Closes the end of a conveyor roller and houses its ball bearing. Datum: the tube's end face, outward positive.

- Tube: 50 mm outside, bore 47 mm ± 0.17 mm. Its last 2 mm can be rolled inward by 0.5 mm after fitting.
- Bearing: 28 mm outside, 12 mm bore, 8 mm wide, from 0 to −8 mm, fitted from inside. Only its outer ring may be touched.
- A standing bush passes through: flange 23.5 mm across from 0.5 to 1.9 mm, then a 12.5 mm nose to 7.75 mm. Coarse dust must be kept out without rubbing.
- Room outward: 4.7 mm beyond a radius of 20 mm, 7.7 mm inside it.
- Loads: 250 N radial; 24 N outward spring thrust through the bearing; sideways pushes on the tube, which press the bearing inward relative to this part.
- The part must turn with tube and outer ring.
- 64,000 a year, dry rooms.

At 64,000 a year, one polypropylene moulding can do the work of housing, plug and dust cover. Walls are about 2 mm, with the space between skirt and bearing seat cored out and bridged by 12 ribs. Even one rib alone would see 250 / (1.27 × 9.5) = 21 MPa, below polypropylene's yield of about 30 MPa.

A plain 47.1 mm skirt would be loose in the largest bore, so 24 crush ribs bring it to 47.5 mm. A tapered groove under the 49 mm rim takes the rolled tube end.

The seat narrows from 27.9 to 27.8 mm and grips the whole outer ring. A 25.5 mm shoulder takes the spring's thrust. On the other side a collar is hot-staked into a 1.1 mm lip, which takes sideways pushes and avoids an undercut in the mould.

The face has a 13.7 mm hole and stands 0.6 mm off the bush's flange and nose, a labyrinth that doesn't rub. The rim is 3.5 mm high and the central boss 4.5 mm, both inside the room given.

CAD program (build123d, mm):

```python
"""End cap. Bearing housing; the rim seats on the tube's end at z = 0, and the bearing goes in from -z up to the same level."""

from math import radians, tan
from build123d import *

TUBE_D = 50
TUBE_WALL = 1.5  # drawn tube, ordered by its bore (EN 754-7)
TUBE_BORE = TUBE_D - 2 * TUBE_WALL
TUBE_L = 283
ROLLER_L = 290  # over the caps' rims: leaves room for a stand's plate inside the web
CRIMP, CRIMP_L = 0.5, 2  # each end is rolled into the cap's groove
BEARING_D = 28
BEARING_W = 8
DRAFT = 0.75  # degrees
SLOPE = tan(radians(DRAFT))
GRIP = 0.1  # interference on the diameter
LEAD_IN = 1.5
ROOT_R = 0.5
RIM_D = TUBE_D - 2 * CRIMP
RIM_H = (ROLLER_L - TUBE_L) / 2
RIM_R = 2
BOSS_D, BOSS_H = 32, 1
CAP_WALL = 2
CAP_DEPTH = 12
SEAT_D = BEARING_D - GRIP  # at its mouth, and tighter further in: grips the whole outer ring
SEAT_DRAFT = 0.5  # degrees
SHOULDER_D = 25.5  # bears on the outer ring only, and takes the spring's thrust
COLLAR_H, STAKE_H = 2, 1.1  # a collar round the seat is hot-staked over the outer ring, and takes side thrust
CRUSH_RIBS = 24  # on the skirt: they take up the scatter of the tube's bore
CRUSH_RIB_H, CRUSH_RIB_R = 0.2, 4
CAP_RIBS = 12
CAP_RIB_T = 1.4  # at the root
SEAL_GAP = 0.6  # labyrinth between the standing bush and the turning cap
BUSH_NOSE_D = 12.5
HANGING = (Align.CENTER, Align.CENTER, Align.MAX)
staked = True

skirt, seat, shoulder = (TUBE_BORE + GRIP) / 2, SEAT_D / 2, SHOULDER_D / 2
hub, hole = seat + CAP_WALL, BUSH_NOSE_D / 2 + SEAL_GAP
face, floor = RIM_H + BOSS_H, RIM_H - CAP_WALL
if staked:
    mouth = [(hub, -BEARING_W - STAKE_H), (shoulder, -BEARING_W - STAKE_H), (shoulder, -BEARING_W)]
else:  # as moulded, with a lead-in for the bearing
    mouth = [(hub - COLLAR_H * SLOPE, -BEARING_W - COLLAR_H), (seat + ROOT_R, -BEARING_W - COLLAR_H)]
with BuildPart() as rib:  # from the seat to the skirt
    with BuildSketch(Plane.YZ.offset(seat + CAP_WALL / 2)):
        with Locations((0, floor)):
            Trapezoid(CAP_RIB_T, floor + BEARING_W, 90 - DRAFT, rotation=180, align=(Align.CENTER, Align.MIN))
    extrude(amount=skirt - hub)
with BuildPart() as crush_rib:  # a shallow arc, so that the jaws draw off it
    with Locations((skirt + CRUSH_RIB_H - CRUSH_RIB_R, 0, -CRIMP_L)):
        Cylinder(CRUSH_RIB_R, CAP_DEPTH - CRIMP_L - LEAD_IN, align=HANGING)
    chamfer(crush_rib.edges().sort_by(Axis.Z)[0], ROOT_R, LEAD_IN, reference=crush_rib.faces().sort_by(Axis.Z)[0])
    split(bisect_by=Plane.YZ.offset(skirt - 2 * ROOT_R))
with BuildPart() as cap:
    with BuildSketch(Plane.XZ) as profile:
        Polygon((hole + CAP_WALL * SLOPE, face), (BOSS_D / 2 - ROOT_R, face), (BOSS_D / 2, RIM_H), (RIM_D / 2, RIM_H), (RIM_D / 2, 0),
                (skirt - CRIMP, 0), (skirt, -CRIMP_L), (skirt, LEAD_IN - CAP_DEPTH), (skirt - CRIMP, -CAP_DEPTH),
                (skirt - CAP_WALL, -CAP_DEPTH), (skirt - CAP_WALL - (floor + CAP_DEPTH) * SLOPE, floor),
                (hub + (floor + BEARING_W) * SLOPE, floor), (hub, -BEARING_W), *mouth,
                (seat, -BEARING_W), (seat - BEARING_W * tan(radians(SEAT_DRAFT)), 0), (shoulder, 0),
                (shoulder - RIM_H * SLOPE, face - CAP_WALL), (hole, face - CAP_WALL), align=None)
        fillet(profile.vertices().sort_by_distance((RIM_D / 2, RIM_H))[0], RIM_R)
        fillet(profile.vertices().sort_by_distance((BOSS_D / 2, face))[0], BOSS_H)
        fillet(profile.vertices().sort_by_distance((shoulder, face - CAP_WALL))[0], ROOT_R)
        fillet(profile.vertices().filter_by(lambda v: abs(v.Y - floor) < 0.01 and v.X < skirt), ROOT_R)  # the pockets' floor
    revolve(axis=Axis.Z)
    with PolarLocations(0, CAP_RIBS):
        add(rib.part)
    with PolarLocations(0, CRUSH_RIBS):
        add(crush_rib.part)

result = cap.part
```
